Behind the mill's frame, between two motors, sits the control board. Design the tray that carries it; one per machine, 500 a year. Use x from the middle, y rearward from the frame's rear plate, z from the floor.

The board is 250 x 56 mm, with 3.2 mm holes at x -120, -35, 50 and 120, y 13 and 55. Its underside is at z 16, and it needs air from below.

The rear plate has M4 threads at (±150, z 21). A cover, 406 mm wide and open at both ends, goes over the tray: inside it ends at y 62.5 and z 68.5, with a slope along y + z = 107.9. Its lower lip supports the tray at z 8. Its M4 screws arrive from behind at (±175, z 21) and need threads.

A corrugated conduit, 13.3 mm across its ribs, enters each end at y 51, z 22. Motor plugs reach into both ends up to y 40, above z 26. The tray must close the rest of the ends.

Flat areas with upturned edges suit a single sheet, so the tray is laser-cut from 1.5 mm DC01 steel, bent and powder coated.

The floor's underside lies at z 8 on the cover's lip. Eight pressed-in standoffs hold the board 6.5 mm above the floor, and fifteen slots of 20 x 4 mm let air in, eleven of them beneath it and two beyond each of its ends.

A front flange, 380 mm wide and 20 mm high, is screwed to the rear plate. Two rear tabs, 24 mm wide, carry clinch nuts, because 1.5 mm of sheet is too thin for an M4 thread. They stand just inside the cover's wall, so its screws pull the two together.

The end walls follow the cover's slope with 0.3 mm to spare. Each is cut away up to y 42 above z 25.5, so a motor plug can be pulled, and has a 13 mm hole that grips the conduit. Reliefs beside flange and tabs keep the bends from tearing.

The model, in CadQuery:

```python
"""Electronics tray."""

from math import sqrt
import cadquery as cq

CLEAR = {2: 2.4, 3: 3.4, 4: 4.5, 5: 5.5, 6: 6.6}
Y_SCREW_Z = 44
BOX_W, BOX_D, BOX_LOW, BOX_Z, BOX_SLOPE, SHEET_T, SHEET_R, SHEET_GAP = 406, 64, 6.5, 70, 24, 1.5, 1.5, 0.3
LID_RETURN = 20
BOX_BOLTS = (-150, 150)
TAB_BOLTS = (-175, 175)
TRAY_TAB_W = 24
TRAY_FLANGE_W, TRAY_FLANGE_H, TRAY_BOLT_Z, TRAY_RELIEF = 380, 20, 21, 2
TRAY_Z, TRAY_D = BOX_LOW + SHEET_T, BOX_D - SHEET_T - SHEET_R
PLUG_NOTCH_L, PLUG_NOTCH_H = 42, 37
CONDUIT_D = 13
CONDUIT_Z = 22
CONDUIT_Y = 51
VENT_L = 20
VENT_W = 4
VENT_PITCH = 12
VENTS = 15
CLINCH_D = 5.4
STANDOFF_D = 4.2
BOARD_Y = 34
BOARD_HOLES = [(x, y) for x in (-120, -35, 50, 120) for y in (-21, 21)]


def bent_section(plane, outer, end, top):
    """The section of a floor that runs from end to outer, and is bent up there to top."""
    way = 1 if end > outer else -1
    bend = SHEET_R + SHEET_T
    return (
        cq.Workplane(plane)
        .moveTo(outer, top)
        .lineTo(outer, TRAY_Z + bend)
        .tangentArcPoint((outer + way * bend, TRAY_Z), relative=False)
        .lineTo(end, TRAY_Z)
        .lineTo(end, TRAY_Z + SHEET_T)
        .lineTo(outer + way * bend, TRAY_Z + SHEET_T)
        .tangentArcPoint((outer + way * SHEET_T, TRAY_Z + bend), relative=False)
        .lineTo(outer + way * SHEET_T, top)
        .close()
    )


VENT_X = [(k - (VENTS - 1) / 2) * 2 * VENT_PITCH for k in range(VENTS)]


def tray_end_outline():
    """An end wall, seen along x: it fills the cover, and is notched for the Y motor's plug."""
    inset = BOX_SLOPE + (SHEET_T + SHEET_GAP) * sqrt(2)
    slope = BOX_Z + BOX_D - inset  # y + z along the sloping edge
    notch_z = Y_SCREW_Z - PLUG_NOTCH_H / 2
    return (
        cq.Workplane("YZ")
        .polyline([
            (SHEET_GAP, TRAY_Z),
            (TRAY_D, TRAY_Z),
            (TRAY_D, slope - TRAY_D),
            (PLUG_NOTCH_L, slope - PLUG_NOTCH_L),
            (PLUG_NOTCH_L, notch_z),
            (SHEET_GAP, notch_z),
        ])
        .close()
        .moveTo(CONDUIT_Y, CONDUIT_Z)
        .circle(CONDUIT_D / 2)
    )


TAB_FROM = BOX_D - 2 * SHEET_T - SHEET_R  # where the rear tabs' bend begins
STANDOFFS = [(x, BOARD_Y + y) for x, y in BOARD_HOLES]
FLOOR_VENTS = [(x, BOARD_Y) for x in VENT_X]

# floor and end walls
tray = (
    bent_section("XZ", -BOX_W / 2, 0, BOX_Z).extrude(-BOX_D)
    .union(bent_section("XZ", BOX_W / 2, 0, BOX_Z).extrude(-BOX_D))
    .intersect(tray_end_outline().extrude(BOX_W, both=True))
)

# reliefs beside the front flange and the rear tabs
tray = tray.cut(
    cq.Workplane("XY").box(
        TRAY_FLANGE_W + 2 * TRAY_RELIEF, SHEET_T + SHEET_R + TRAY_RELIEF, BOX_Z, centered=(True, False, False)
    )
).cut(
    cq.Workplane("XY", origin=(0, TAB_FROM - TRAY_RELIEF, 0))
    .pushPoints([(x, 0) for x in TAB_BOLTS])
    .box(TRAY_TAB_W + 2 * TRAY_RELIEF, BOX_D - TAB_FROM + TRAY_RELIEF, BOX_Z, centered=(True, False, False))
)

# front flange and rear tabs
tray = tray.union(
    bent_section("YZ", 0, LID_RETURN, TRAY_Z + TRAY_FLANGE_H).extrude(TRAY_FLANGE_W / 2, both=True)
)
tab = bent_section("YZ", BOX_D - SHEET_T, BOX_D - LID_RETURN, TRAY_Z + TRAY_FLANGE_H).extrude(TRAY_TAB_W / 2, both=True)
for x in TAB_BOLTS:
    tray = tray.union(tab.translate((x, 0, 0)))

# clinch nuts in the rear tabs
tray = tray.cut(
    cq.Workplane("XZ", origin=(0, BOX_D - SHEET_T, 0))
    .pushPoints([(x, TRAY_BOLT_Z) for x in TAB_BOLTS])
    .circle(CLINCH_D / 2)
    .extrude(SHEET_T)
)

# vents and standoffs in the floor
floor_plane = cq.Workplane("XY", origin=(0, 0, TRAY_Z))
tray = tray.cut(
    floor_plane.pushPoints(FLOOR_VENTS).slot2D(VENT_L, VENT_W, 90).extrude(SHEET_T)
).cut(
    floor_plane.pushPoints(STANDOFFS).circle(STANDOFF_D / 2).extrude(SHEET_T)
)

# bolt holes in the front flange
tray = tray.cut(
    cq.Workplane("XZ", origin=(0, SHEET_T, 0))
    .pushPoints([(x, TRAY_BOLT_Z) for x in BOX_BOLTS])
    .circle(CLEAR[4] / 2)
    .extrude(SHEET_T)
)

result = tray
```
